A micro servo for model aircraft needs its type name where a fitter can read it with the servo mounted. The place is a flat field on top of its black plastic case, 7.9 mm along the case and 11.1 mm across, bounded by rounded edges on three sides and by a raised lobe on the fourth; it must stay on through handling, damp storage and traces of grease, on 100,000 servos a year.

PET film resists grease and damp and stays flat, and a self-adhesive label die-cut from the roll needs no other fixing.

At 5.8 x 10 mm it uses most of the field and still leaves about 1 mm at each end and 0.55 mm at each side. That margin lets it be placed by hand without climbing the rounded edges or the lobe, where it would start to lift. The corners have a 0.6 mm radius, because a sharp corner is the first to peel. The film is 0.1 mm thick, so its edge gives fingers little to catch.

The model, in FreeCAD:

```python
"""Label."""

import FreeCAD as App
import Part
from FreeCAD import Vector

LABEL_SIZE = (5.8, 10)
LABEL_R = 0.6
LABEL_THICK = 0.1

width, height = LABEL_SIZE
label = Part.makeBox(width, height, LABEL_THICK, Vector(-width / 2, -height / 2, 0))
corners = [
    e
    for e in label.Edges
    if e.BoundBox.ZLength > LABEL_THICK / 2
    and e.BoundBox.XLength < LABEL_R
    and e.BoundBox.YLength < LABEL_R
]
result = label.makeFillet(LABEL_R, corners)

Part.show(result)
```
